Tools bolt to the last turning piece of a welding robot, and this is that piece. Its outer face must follow ISO 9409-1-40-4-M6: a 50 mm rim, a 25 mm recess, four M6 threads on a 40 circle and a 6 mm pin hole on the same circle.

Behind it is the flat output of a small reducer, 50 across. It offers a central recess 28 across and 2 deep, four M4 threads on a 17 circle, and a 6 mm slot, 6 deep, at radius 20, in line with the pin hole and with one of the M4 threads. Keep the tool's face within 13 mm of the output's face, since each millimetre loads the wrist. For zeroing, a 4 mm gauge key reaches from the wrist's head into the rim, opposite the pin hole.

The tool weighs 6 kg, centred 150 mm ahead. Peak torque is 23 N m, in both directions. Tools are changed often, so threads see wear. Make 300 a year.

Worn threads and a pin hole that must keep its size call for steel, so I turn it from 42CrMo4, 11 mm thick between its two faces. A 1.5 mm boss centres it in the reducer. A boss of 2 mm would be as long as the recess is deep, so with 0.1 mm of tolerance on each it could stand 0.2 mm proud and hold the outer faces apart. At 1.5 mm it stays at least 0.3 mm clear of the recess's floor.

The M4 screws sit in the floor of the tool's recess, with their heads sunk 4 mm, flush with that floor. They leave the standard recess free, 6 mm deep.

On so small a circle, friction alone would need 23 / 0.0085 / 4 = 676 N from each M4, about all that it can give. Since the short boss lets the outer faces press, hardest at the edge of the reducer's recess, 14 mm out, that falls to 23 / 0.014 / 4 = 411 N, but screws that loosen would still let the flange slip. The 6 mm pin hole therefore runs right through, and one pin goes on into the reducer's slot. At radius 20 it carries 1,150 N, or 41 MPa in shear, and the same pin places the tool.

The M6 threads run through the full 11 mm. A 4 mm slot in the rim takes a gauge key for zeroing.

The model, in CadQuery:

```python
"""Tool flange. Its axis is x, counted from the wrist's centre: the face on the reducer's output lies at x = 104, the tool's face at x = 115."""

import cadquery as cq

CLEAR = {3: 3.4, 4: 4.5, 5: 5.5, 6: 6.6, 8: 9, 10: 11, 12: 13.5, 20: 22}
PLAY = 0.04
LEAD = 0.5  # lead-in chamfer of seats, spigots and shafts
ZERO_WIDE = 4

FLANGE_OUT = 115
J6_OUT_PCD = 17
J6_BOSS = 28
BOSS_LONG = 1.5  # the reducer's recess is 2 deep, so that only the outer faces meet
J6_X = (78, 102, 104)
TOOL_RIM, TOOL_RECESS, TOOL_RECESS_DEEP, TOOL_PCD = 50, 25, 6, 40


def stepped(*steps):
    """A shaft's outline from its high end down: (diameter, from, to) for each step, with a lead-in at both ends."""
    points = [p for d, start, end in steps for p in ((d / 2, start), (d / 2, end))]
    (r0, top), (r1, bottom) = points[0], points[-1]
    return [(r0 - LEAD, top), (r0, top - LEAD), *points[1:-1], (r1, bottom + LEAD), (r1 - LEAD, bottom)]


TOOL_FLANGE_OUTSIDE = stepped((TOOL_RIM - 0.02, FLANGE_OUT, J6_X[2]), (J6_BOSS - PLAY, J6_X[2], J6_X[2] - BOSS_LONG))
TOOL_FLANGE_INSIDE = [
    (TOOL_RECESS / 2 + LEAD, FLANGE_OUT),
    (TOOL_RECESS / 2, FLANGE_OUT - LEAD),
    (TOOL_RECESS / 2, FLANGE_OUT - TOOL_RECESS_DEEP),
    (4, FLANGE_OUT - TOOL_RECESS_DEEP),
    (4, J6_X[2] - BOSS_LONG),
]

tool_face = cq.Workplane("YZ", origin=(FLANGE_OUT, 0, 0))
recess_floor = cq.Workplane("YZ", origin=(FLANGE_OUT - TOOL_RECESS_DEEP, 0, 0))

flange = (
    cq.Workplane("XY")
    .polyline([(x, r) for r, x in TOOL_FLANGE_OUTSIDE + TOOL_FLANGE_INSIDE[::-1]])
    .close()
    .revolve(360, (0, 0, 0), (1, 0, 0))
    # tool screws
    .copyWorkplane(tool_face)
    .polarArray(TOOL_PCD / 2, 45, 360, 4)
    .circle(6 / 2)
    .cutBlind(J6_X[2] - FLANGE_OUT)
    # pin
    .copyWorkplane(tool_face)
    .pushPoints([(0, TOOL_PCD / 2)])
    .circle(6 / 2)
    .cutBlind(J6_X[2] - FLANGE_OUT)
    # J6 screws and their seats
    .copyWorkplane(recess_floor)
    .polarArray(J6_OUT_PCD / 2, 0, 360, 4)
    .cboreHole(CLEAR[4], 7.5, 4)
)

# zero slot in the rim
flange_zero = (
    cq.Workplane("XY", origin=(J6_X[2] + 1, 0, 2 - TOOL_RIM / 2))
    .slot2D(8 + ZERO_WIDE, ZERO_WIDE)
    .extrude(-2.5)
)

result = flange.cut(flange_zero)
```
